Each side of our tracked pool robot has one driven rear wheel, so we need 80,000 a year. It takes up to 5.5 N m in a jam and runs at 35 rpm in sandy pool water.

Distances are outward from the robot's middle plane, in mm.

- Side frame: face at 98. On the left only, its pawl catches the rim from 110 to 122 to stop reverse.
- Axle bushes: 14 outside, flange seated at 116.2, and 12 outside, flange seated at 133.8; 9 and 7 long including 1 mm flanges.
- Drive pinion: 14 teeth, module 1.5, axis 22.5 from the wheel's, from 101 to 114.5.
- Track: 102.5 to 143.5 wide, band 2.4 thick, with inside teeth from 103 to 138. The teeth are 2.6 deep, 5 wide at the root and 3 at the tip, at 10.86 pitch along the band's middle. Thirty go round this wheel.
- Hub cap: pushed in from outside. Its sprung skirt has a bead 92.7 across that must catch at 132, over a neck 91.3 across.

Gear, pulley and bearing housing can be one piece, so I mould the wheel in acetal, which makes good gear teeth and hardly swells in water.

The pinion's centre distance gives the internal ring: (44 - 14) x 1.5 / 2 = 22.5 mm, so it has 44 teeth. In a jam they carry 5.5 / 0.033 = 167 N. Thirty track teeth set the pitch radius at 30 x 10.86 / 2π = 51.9 mm.

The rim's grooves are 2.8 mm deep and leave at least 0.4 mm on each side of a tooth, room for some sand. A flange from 99 to 102 guides the track inboard. The outer side stays open, so the track slides on before the cap closes it.

A 2.5 mm web joins rim and hub. Six lugs inside the rim hold the cap. The mould's core reaches their undersides through windows in the web, so they need no slides.

The part in build123d (millimetres):

```python
"""Rear wheel."""

import math
from build123d import *

WALL = 2.5
DRAFT, SLIGHT, SHUT = 1, 0.6, 3.5  # degrees, on walls, on ribs and cores, and where a mould's halves shut on each other
TIGHT_R = 1.2
WHEELBASE = 258
TRACK_TEETH, FRONT_TEETH, REAR_TEETH = 76, 27, 30
BAND = 2.4
TOOTH_ROOT = 5
TOOTH_TIP = 3
TOOTH_DEEP = 2.6
TOOTH_PLAY = 0.4
PITCH = 2 * WHEELBASE / (TRACK_TEETH - (FRONT_TEETH + REAR_TEETH) / 2)
FRONT_R, REAR_R = (teeth * PITCH / math.tau for teeth in (FRONT_TEETH, REAR_TEETH))
FLANGE_IN, FLANGE_OUT, RIM_OUT, RIM_WALL = 99, 102, 140, 4.4
WEB_X, HUB_END, HUB_D = 116.2, 133.8, 18
BUSH_D = 14
TIP_BUSH_D = 12
BUSH_GRIP = 0.08
BEAD = 0.7
BEAD_AT = 132
CAP_LUGS, CAP_LUG_WIDE, LUG_WINDOW = 6, 10, 2.6  # in the wheel's rim, each over a window in the web
MODULE, BACKLASH = 1.5, 0.3
RING_TEETH = 44
GEAR_IN = 101
CUT = Mode.SUBTRACT


def lean(height, draft=DRAFT):
    return abs(height) * math.tan(math.radians(draft))


def polar(radius, degrees):
    return radius * math.cos(math.radians(degrees)), radius * math.sin(math.radians(degrees))


def oblong(half, front, back, x=0):
    return [(x + half, front), (x + half, back), (x - half, back), (x - half, front)]


def grown(points, by):
    """An anticlockwise outline with each side moved outward."""
    out, spots = [], [complex(*p) for p in points]
    for a, b, c in zip([spots[-1], *spots], spots, [*spots[1:], spots[0]]):
        u, v = (b - a) / abs(b - a), (c - b) / abs(c - b)
        way = (u + v) / (1 + (u * v.conjugate()).real)
        out.append((b.real + by * way.imag, b.imag - by * way.real))
    return out


def outline(points, radius=0, grow=0, least=0.4):
    """A face within the points, grown all round, with round corners that keep the least radius."""
    with BuildSketch() as sketch:
        Polygon(*grown(points, grow), align=None)
        if radius:
            for k, (a, b, c) in enumerate(zip([points[-1], *points], points, [*points[1:], points[0]])):
                convex = (Vector(b) - Vector(a)).cross(Vector(c) - Vector(b)).Z > 0
                fillet(sketch.vertices().sort_by_distance((*grown(points, grow)[k], 0))[0], max(radius + (grow if convex else -grow), least))
    return sketch.face()


def prism(points, z0, z1, radius=0, grow=0, draft=DRAFT, least=0.4):
    """The outline at z0, narrowing toward z1 by the draft."""
    ends = [Pos(0, 0, z) * outline(points, radius, grow - lean(z - z0, draft), least) for z in (z0, z1)]
    return Solid.make_loft([end.outer_wire() for end in ends], ruled=True)


def turned(*points):
    """A body of revolution about z; each point is a radius and a height."""
    with BuildPart() as body:
        with BuildSketch(Plane.XZ):
            Polygon(*points, align=None)
        revolve(axis=Axis.Z)
    return body.part


def gear_line(teeth, tip, root, thin, z):
    """Involute teeth of 20 degrees, one of them on +x."""
    pitch = MODULE * teeth / 2
    base, inner, outer = pitch * math.cos(math.radians(20)), pitch - root, pitch + tip
    roll = lambda r: math.sqrt(max(r * r / base ** 2 - 1, 0)) - math.acos(min(base / r, 1))
    half = lambda r: math.degrees((math.pi * MODULE / 2 - thin) / (2 * pitch) + roll(pitch) - roll(r))
    start, step, edges = max(base, inner), 360 / teeth, []
    for k in range(teeth):
        spot = lambda r, side, turn=k * step: (*polar(r, turn + side * half(r)), z)
        for side in (-1, 1):
            edges.append(Edge.make_three_point_arc(*(spot(r, side) for r in (start, (2 * start + outer) / 3, outer))))
            if start > inner:
                edges.append(Edge.make_line(spot(inner, side), spot(start, side)))
        edges += [Edge.make_line(spot(outer, -1), spot(outer, 1)), Edge.make_line(spot(inner, 1), spot(inner, -1, (k + 1) * step))]
    return Wire(edges)


def gear(teeth, z0, z1, tip=1.0, root=1.25, thin=BACKLASH / 2):
    """Tip and root are in modules. The teeth narrow toward z1; mating gears lean to match, so their flanks touch all along."""
    less = lambda z: lean(z - z0, SLIGHT)
    return Solid.make_loft([gear_line(teeth, tip * MODULE - less(z), root * MODULE + less(z), thin + 2 * less(z), z) for z in (z0, z1)], ruled=True)


def rim_bore(radius, z):
    """Inner radius of a wheel's rim, on the side of its cap."""
    return radius - BAND / 2 - RIM_WALL + lean(z - WEB_X, 0.7)


def lug_window(radius):
    """The way from the back of a wheel, through its web, to the underside of the lug on +x."""
    bore, wider = rim_bore(radius, BEAD_AT), lean(BEAD_AT - FLANGE_IN, SLIGHT)
    inner = bore - LUG_WINDOW - lean(BEAD_AT - WEB_X, SHUT)
    band = turned((inner - wider / 2, FLANGE_IN), (bore + wider, FLANGE_IN), (bore, BEAD_AT), (bore - LUG_WINDOW, BEAD_AT), (inner, WEB_X))
    return band & prism(oblong(radius / 2, -CAP_LUG_WIDE / 2, CAP_LUG_WIDE / 2, radius), BEAD_AT, FLANGE_IN, draft=-SHUT)


radius = REAR_R
teeth = REAR_TEETH

crest, ring_in, ring_tip = radius - BAND / 2, GEAR_IN + 0.5, MODULE * (RING_TEETH / 2 - 1.1)
ring_out, narrow = MODULE * (RING_TEETH / 2 + 2.8), lean(RIM_OUT - FLANGE_OUT, SLIGHT)
seat, tip_seat, middle = (BUSH_D - BUSH_GRIP) / 2, (TIP_BUSH_D - BUSH_GRIP) / 2, (WEB_X + HUB_END) / 2
bore = lambda z, less=0: (rim_bore(radius, z) - less, z)
lugs = turned(bore(BEAD_AT, -0.5), bore(BEAD_AT + 3, -0.5), bore(BEAD_AT + 3), bore(BEAD_AT + 1, BEAD), bore(BEAD_AT, BEAD))
back, front = [(ring_out + 0.2, WEB_X), (crest - RIM_WALL + 0.1, WEB_X)], [bore(WEB_X + WALL), (HUB_D / 2 + 0.7, WEB_X + WALL)]  # the web's corners
with BuildPart() as part:
    with BuildSketch(Plane.XZ) as section:
        Polygon((seat, WEB_X), (ring_tip, WEB_X), (ring_tip, ring_in), (ring_out, ring_in), *back,
                (crest - RIM_WALL + 0.4, FLANGE_IN), (crest + BAND, FLANGE_IN), (crest + BAND - 0.04, FLANGE_OUT),
                (crest, FLANGE_OUT), (crest - narrow, RIM_OUT), bore(RIM_OUT), *front, (HUB_D / 2, HUB_END),
                (tip_seat, HUB_END), (tip_seat, middle + 0.4), (seat, middle - 0.6), align=None)
        fillet([section.vertices().sort_by_distance((r, z, 0))[0] for r, z in (back[0], front[1])], TIGHT_R)
    revolve(axis=Axis.Z)
    add(gear(RING_TEETH, ring_in, WEB_X, 1.25, 0.9, -BACKLASH / 2), mode=CUT)
    with PolarLocations(0, CAP_LUGS):  # that the cap snaps behind
        add(lugs & prism(oblong(radius / 2, -CAP_LUG_WIDE / 2, CAP_LUG_WIDE / 2, radius), BEAD_AT, RIM_OUT))
        add(lug_window(radius), mode=CUT)
    floor, mouth = TOOTH_TIP / 2 + TOOTH_PLAY, TOOTH_ROOT / 2 + TOOTH_PLAY + 0.5
    groove = lambda z, by: Wire.make_polygon([(r - by, v * (half + by), z) for r, half, v in ((crest - TOOTH_DEEP - 0.2, floor, -1), (crest + 1, mouth, -1), (crest + 1, mouth, 1), (crest - TOOTH_DEEP - 0.2, floor, 1))])
    with PolarLocations(0, teeth, 180):  # for the track's teeth
        add(Solid.make_loft([groove(FLANGE_OUT, 0), groove(RIM_OUT, narrow)], ruled=True), mode=CUT)

result = part.part
```
